This is the upper front of an indoor robot's shell, 120 a year, and an obstacle may press on it with 80 N. In mm from the floor under the shell's middle, x forward, the shell is an octagon of 422 x 292 with corners cut 51; the part covers the front and both corner faces from z 147 to 208, then leans in by 20.5 up to z 243.8. Behind each face two 16 mm sonar transducers, 26 apart at z 172, end 1.5 inside the surface, and magnets touch the front face at y ±58, z 175. A shelf with its underside at z 157 holds the part by M3 screws at (177, ±70), and the lower shell's wall, 25 in from the outline in front and 24 at the corners, is joined on at z 147.

Magnets call for steel, and 1 mm DC01 folds cleanly and takes powder. All three faces come from one laser-cut sheet, so the front's two upright corners are bends and need no welding. The three leaning faces are folded separately, which leaves seams of 1.2 mm between them.

The sonar windows are 18 mm, which leaves 1 mm round each transducer if a bend comes out slightly off.

A flange turns inward at z 147. It is 32 mm deep at the corners, so the lower wall meets it 8 mm from its edge. In front it is 41 mm deep and has 4.2 mm holes for clinch standoffs, 7 mm from the edge, which reach up to the shelf.

That flange also takes a push at its own height. Between its screws, 140 mm apart, 80 N gives 2,800 N mm, and a 41 x 1 sheet on edge sees only 10 MPa.

Higher up, the wall bends flat over the 61 mm between the flange and the leaning face, and 80 N gives 1,220 N mm. A hard corner finds a width of only about 0.6 of that span, 37 mm, which makes 200 MPa, over the 140 MPa at which the softest DC01 yields, so it can dent the wall. The weakest spot is the 8 mm web between two sonar windows: over their 18 mm alone it sees 135 MPa, and the wall's own bending comes on top, so a hard corner can dent it. The dent goes in between the transducers and touches neither.

So the panel as drawn does not bear the 80 N everywhere. It must be folded from 1.5 mm HC340LA, a steel that yields at 340 MPa, with an inner bend radius of 1 mm and the magnets set 0.5 mm further in. The wall then sees 88 MPa under a hard corner. The web sees 60 MPa over the windows' height, and the wall's bending, about doubled beside the windows, adds 176 MPa, which makes 236 MPa.

CAD program (CadQuery, mm):

```python
"""Front upper panel."""

import math
import cadquery as cq

HALF_LENGTH, HALF_WIDTH, CORNER = 211, 146, 51  # the octagon of the walls
DECK_Z = 244
SHOULDER_Z = 208
BAND_TOP = 147
SHOULDER_IN = 20.5
FLANGE_IN = 32
SKIN, SKIN_BEND, SEAM = 1, 0.5, 0.65  # sheet, inner bend radius, how far each face is drawn back along its edge at a seam
EDGE_BREAK, SHORT_EDGE = 0.2, 5  # the cut edges of panels and chassis are brushed off so far, but for the short ones in the reliefs
FRONT, FRONT_LEFT, FRONT_RIGHT = 0, 1, 7
SONAR_Z = 172
SONAR_PITCH = 26
SONAR_WINDOW = 18
HANGER_IN = 34
HANGER_Y = 70
HANGER_EDGE = 7
CLINCH_HOLE = {3: 4.2, 4: 5.4, 5: 6.4, 6: 8.7}  # self-clinching nuts
STANDOFF_HOLE = 4.2  # self-clinching standoffs, M2 to M3: for sheet from 1, and 6 from an edge
UP = cq.Vector(0, 0, 1)
HANGERS = [(HALF_LENGTH - HANGER_IN, s * HANGER_Y) for s in (-1, 1)]


def edges_of(face):
    return list(zip(face, face[1:] + face[:1]))


def normal_of(face):
    return sum((a.cross(b) for a, b in edges_of(face)), cq.Vector()).normalized()


def shared_edge(faces, new):
    """The first of the faces that has an edge in line with one of the new face's: its number, and both edges' numbers."""
    for i, face in enumerate(faces):
        for e, (a, b) in enumerate(edges_of(face)):
            along = (b - a).normalized()
            for g, ends in enumerate(edges_of(new)):
                low, high = sorted((p - a).dot(along) for p in ends)
                if all((p - a).cross(along).Length < 1e-6 for p in ends) and min(high, (b - a).Length) - max(low, 0) > 1:
                    return i, e, g


def set_back(face, amounts):
    """The face with each edge moved inward by its amount."""
    n, corners = normal_of(face), []
    ways = [(b - a).normalized() for a, b in edges_of(face)]
    for k, p in enumerate(face):
        before, after = ways[k - 1], ways[k]
        corners.append(p + (after * amounts[k - 1] - before * amounts[k]) / before.cross(after).dot(n))
    return corners


def fold_sheet(outlines, thickness, radius):
    """A base flange and its edge flanges. The outlines lie on one side of the sheet and meet in sharp corners; the first runs anticlockwise as seen from that side."""
    faces, bends = [list(outlines[0])], []
    setbacks = [[0] * len(outline) for outline in outlines]
    for j, outline in enumerate(outlines[1:], 1):
        face = list(outline)
        i, e, g = shared_edge(faces, face)
        (a, b), (c, d) = edges_of(faces[i])[e], edges_of(face)[g]
        if (b - a).dot(d - c) > 0:
            face.reverse()
            i, e, g = shared_edge(faces, face)
        n, m = normal_of(faces[i]), normal_of(face)
        angle = math.atan2(n.cross(m).dot((b - a).normalized()), n.dot(m))
        depth = radius + thickness if angle > 0 else -radius  # of the bend's axis under the outlined side
        setbacks[i][e] = setbacks[j][g] = depth * math.tan(angle / 2)
        faces.append(face)
        bends.append((i, e, j, g, angle, depth))
    flats = [set_back(face, amounts) for face, amounts in zip(faces, setbacks)]
    solids = [
        cq.Solid.extrudeLinear(cq.Wire.makePolygon(flat, close=True), [], normal_of(flat) * -thickness)
        for flat in flats
    ]
    for i, e, j, g, angle, depth in bends:
        (a, b), (d, c), n = edges_of(flats[i])[e], edges_of(flats[j])[g], normal_of(flats[i])
        along = (b - a).normalized()
        p, q = a + along * max((c - a).dot(along), 0), b + along * min((d - b).dot(along), 0)
        section = cq.Wire.makePolygon([p, q, q - n * thickness, p - n * thickness], close=True)
        pivot = p - n * depth
        turn = along if angle > 0 else along * -1
        solids.append(cq.Solid.revolve(section, [], abs(math.degrees(angle)), pivot, pivot + turn))
    return cq.Workplane(obj=solids[0].fuse(*solids[1:]).clean())


def pierce(sheet, plane, spots, diameter, depth):
    """Round holes from a plane into the material behind it."""
    return sheet.cut(cq.Workplane(plane).pushPoints(spots).circle(diameter / 2).extrude(-depth))


def break_edges(sheet, thickness):
    """Chamfers the outline and the windows of a folded sheet on both sides, from bend to bend. The holes for screws and clinch parts keep their full depth."""
    faces, chamfers = [(face, face.Edges()) for face in sheet.faces().vals()], []
    for flat, edges in faces:
        if flat.geomType() != "PLANE" or flat.Area() <= thickness * flat.outerWire().Length():
            continue
        up = flat.normalAt()
        for edge in edges:
            is_round = edge.geomType() == "CIRCLE"
            if is_round:
                if round(2 * edge.radius(), 1) <= max(CLINCH_HOLE.values()):
                    continue
            elif edge.Length() <= SHORT_EDGE:
                continue
            corner = edge.startPoint()
            neighbour = next(f for f, es in faces if not f.isSame(flat) and any(e.isSame(edge) for e in es))
            out = neighbour.normalAt(corner)
            if abs(out.dot(up)) < 0.01:
                section = cq.Wire.makePolygon([corner, corner - up * EDGE_BREAK, corner - out * EDGE_BREAK], close=True)
                if is_round:
                    center = edge.Center()
                    chamfers.append(cq.Solid.revolve(section, [], 360, center, center + up))
                else:
                    chamfers.append(cq.Solid.extrudeLinear(section, [], edge.endPoint() - corner))
    return cq.Workplane(obj=sheet.val().cut(*chamfers).clean())


def corners(inset, z):
    length, width, cut = HALF_LENGTH - inset, HALF_WIDTH - inset, CORNER - inset * (2 - math.sqrt(2))
    half = [(length, cut - width), (length, width - cut), (length - cut, width), (cut - length, width)]
    return [cq.Vector(s * x, s * y, z) for s in (1, -1) for x, y in half]


def rim(side, inset, z, gaps=(SEAM, SEAM)):
    """The ends of one side of the octagon, drawn back from its corners."""
    a, b = edges_of(corners(inset, z))[side]
    along = (b - a).normalized()
    return a + along * gaps[0], b - along * gaps[1]


def facet(side, lower, upper, gaps=(SEAM, SEAM)):
    """One side's face between two levels, each (inset, z)."""
    return [*rim(side, *lower, gaps), *rim(side, *upper, gaps)[::-1]]


def wall(side, inset, z):
    """The upright plane in the middle of a side, facing outward."""
    a, b = rim(side, inset, z)
    return cq.Plane(origin=(a + b) / 2, xDir=b - a, normal=(b - a).cross(UP))


def end_walls(side, z0, z1):
    """The middle wall of an end fairing, and the two corner walls that are bent from it."""
    return [facet((side + k) % 8, (0, z0), (0, z1), gaps) for k, gaps in ((0, (0, 0)), (-1, (SEAM, 0)), (1, (0, SEAM)))]


SHOULDER = (0, SHOULDER_Z), (SHOULDER_IN, DECK_Z - 0.2)
BAND_FLANGE = (0, BAND_TOP), (FLANGE_IN, BAND_TOP)
SONAR_PAIR = [(s * SONAR_PITCH / 2, 0) for s in (-1, 1)]

panel = fold_sheet([*end_walls(FRONT, BAND_TOP, SHOULDER_Z),
                    *[facet(side, *SHOULDER) for side in (FRONT, FRONT_LEFT, FRONT_RIGHT)],
                    facet(FRONT, (0, BAND_TOP), (HANGER_IN + HANGER_EDGE, BAND_TOP)),
                    *[facet(side, *BAND_FLANGE) for side in (FRONT_LEFT, FRONT_RIGHT)]], SKIN, SKIN_BEND)
for side in (FRONT, FRONT_LEFT, FRONT_RIGHT):
    panel = pierce(panel, wall(side, 0, SONAR_Z), SONAR_PAIR, SONAR_WINDOW, SKIN)
panel = pierce(panel, cq.Plane.XY(origin=(0, 0, BAND_TOP + SKIN)), HANGERS, STANDOFF_HOLE, SKIN)
panel = break_edges(panel, SKIN)

result = panel
```
